This part closes the upper end of a gripper's air cylinder and carries the gripper on a robot. Datum: middle of the joint face on the 30 mm square barrel, z up, front toward -y; mm.
- Barrel: bore 20.6, air hole of 1 mm at z -7, dowel of 2.5 at (12.7, 0) standing 2.5 up, M3 tie screws at (11.7, -11.7) and (-11.7, 11.7).
- Seal with an 18 x 1.5 O-ring against 10 bar, which lifts with 333 N.
- Hold a rubber ring, 17 x 13 x 1.5, with its lower face at z -5.5, and a steel washer, 15 x 1, with its lower face at z -4.
- Sensor 6.2 wide at x -4.5: back at y -12.2, top at z 3, lead upward.
- Robot side: blind G1/8 in the middle; M5 on a 22 circle at 35° and 215°; 3 mm dowels on a 17.6 circle at 135° and -15°.

Holes on two opposite faces and a notch in the front suit milling from 6061-T6 bar, in three set-ups.

A spigot of 20.52 enters the bore by 5 and stops 1.5 above the edge of the air hole. Its groove, 18.2 in diameter, leaves 1.2 for the 1.5 cord, a squeeze of 20 %. The spigot's end has two stepped seats: 17.1 wide and 1 deep for the rubber ring, then 15.1 wide to a depth of 2 for the washer. Both parts thus reach their heights without shims.

The block above the joint is 11 high. The G1/8 is threaded 7 deep, and its drill point ends 2.9 short of the washer's seat, so the pressure side stays closed. Screw heads sink 3.2, below the robot's face. That leaves 0.4 of wall at the sides, which carries no load.

A notch 7 wide and 3 deep runs the full height, so the sensor slides in from above and its lead leaves upward. The robot's flange must stay clear of the notch.

The part in OpenSCAD (millimetres):

```openscad
// Top cap. Origin in the middle of the face that lies on the barrel.

$fn = 96;

M5 = [5, 0.8, 4.2];
G1_8 = [9.728, 0.907, 8.8];  // ISO 228 pipe thread, 28 to the inch
POINT = 118;  // angle of a drill's point
MOUTH = 0.2;  // chamfer at a hole's mouth
REAM_STOCK = 0.2;  // a reamed hole is drilled so much smaller
REAM_RUN = 0.6;  // and so much deeper
SIDE = 30;
CORNER = 1;
CAP_H = 11;
TIE = 11.7;
TIES = [[TIE, -TIE], [-TIE, TIE]];
TIE_HOLE = 3.2;
HEAD_SEAT_D = 5.8;
HEAD_SEAT_DEPTH = 3.2;
DOWEL_D = 2.5;
CAP_DOWEL = [12.7, 0];  // clocks the cap on its spigot
DOWEL_FREE = DOWEL_D + 0.04;
DOWEL_ROOM = 3;
END_BORE = 20.6;
SPIGOT_D = END_BORE - 0.08;  // slides into the barrel's bore
RING_GROOVE_D = 18.2;  // squeezes a 1.5 cord by 20 %
RING_GROOVE_W = 2;
EDGE = 0.3;  // chamfer on edges that are handled or led in
BUMPER_D = 17;
BUMPER_SEAT = 1;  // depth of its seat
GLUE = 0.05;  // bond line
MOUNT_THREAD = 7;  // blind G1/8 in the middle
MOUNT_DRILLED = 8.5;
TOP_M5_PCD = 22;
TOP_M5_ANGLES = [35, 215];
TOP_M5_THREAD = 6;
TOP_M5_DRILLED = 7.5;
TOP_PIN_PCD = 17.6;
TOP_PIN_ANGLES = [135, -15];
TOP_PIN_D = 3.1;
TOP_PIN_DEPTH = 5;
NOTCH_W = 7;
SPIGOT_H = 5;
CAP_RING_AT = 2;  // middle of the O-ring, under the joint face
LATCH_D = 15;
LATCH_T = 1;
LATCH_SEAT = BUMPER_SEAT + LATCH_T;  // it lies behind the bumper
SLOT_X = -4.5;  // middle of the sensor's slot in the barrel, which the notch continues
SLOT_FLOOR = -12;
eps = 0.01;


// Length of a drill's point.
function point_of(diameter) = diameter / 2 / tan(POINT / 2);

// The stock drill that goes before a reamer.
function pilot_of(diameter) = round((diameter - REAM_STOCK) * 10) / 10;

// A hole down from z = 0, in steps of [diameter, depth], with a chamfered mouth and a drill's point.
module hole(steps, mouth = MOUTH, flat = false) {
    last = steps[len(steps) - 1];
    rotate_extrude()
        polygon([
            [0, eps],
            [steps[0][0] / 2 + mouth + eps, eps],
            for (i = [0 : len(steps) - 1])
                for (z = [i == 0 ? mouth : steps[i - 1][1], steps[i][1]])
                    [steps[i][0] / 2, -z],
            [0, -last[1] - (flat ? 0 : point_of(last[0]))]
        ]);
}

module tapped(thread, depth, drilled) {
    hole([[thread[0], depth], [thread[2], drilled]]);
}

module reamed(diameter, depth, mouth = EDGE) {
    hole([[diameter, depth], [pilot_of(diameter), depth + REAM_RUN]], mouth = mouth);
}

module chamfered_square(side, corner) {
    hull() {
        square([side, side - 2 * corner], center = true);
        square([side - 2 * corner, side], center = true);
    }
}

module block() {
    hull() {
        linear_extrude(CAP_H - MOUTH)
            chamfered_square(SIDE, CORNER);
        linear_extrude(CAP_H)
            offset(delta = -MOUTH)
                chamfered_square(SIDE, CORNER);
    }
}

// Sealed spigot with the groove of its O-ring.
module spigot() {
    r = SPIGOT_D / 2;
    groove_r = RING_GROOVE_D / 2;
    groove_low = -CAP_RING_AT - RING_GROOVE_W / 2;
    groove_high = -CAP_RING_AT + RING_GROOVE_W / 2;
    rotate_extrude()
        polygon([
            [0, -SPIGOT_H],
            [r - EDGE, -SPIGOT_H],
            [r, -SPIGOT_H + EDGE],
            [r, groove_low],
            [groove_r, groove_low],
            [groove_r, groove_high],
            [r, groove_high],
            [r, eps],
            [0, eps]
        ]);
}

difference() {
    union() {
        block();
        spigot();
    }

    // notch for the sensor and its lead
    translate([SLOT_X - NOTCH_W / 2, SLOT_FLOOR - SIDE, -eps])
        cube([NOTCH_W, SIDE, CAP_H + 2 * eps]);

    // seats of bumper and latch washer
    translate([0, 0, -SPIGOT_H])
        mirror([0, 0, 1])
            hole([[BUMPER_D + 2 * GLUE, BUMPER_SEAT], [LATCH_D + 2 * GLUE, LATCH_SEAT]], mouth = EDGE, flat = true);

    translate(CAP_DOWEL)
        mirror([0, 0, 1])
            reamed(DOWEL_FREE, DOWEL_ROOM);

    translate([0, 0, CAP_H]) {
        tapped(G1_8, MOUNT_THREAD, MOUNT_DRILLED);
        for (a = TOP_M5_ANGLES)
            rotate(a)
                translate([TOP_M5_PCD / 2, 0])
                    tapped(M5, TOP_M5_THREAD, TOP_M5_DRILLED);
        for (a = TOP_PIN_ANGLES)
            rotate(a)
                translate([TOP_PIN_PCD / 2, 0])
                    reamed(TOP_PIN_D, TOP_PIN_DEPTH, MOUTH);
        for (p = TIES)
            translate(p)
                hole([[HEAD_SEAT_D, HEAD_SEAT_DEPTH], [TIE_HOLE, CAP_H + eps]], mouth = 0, flat = true);
    }
}
```
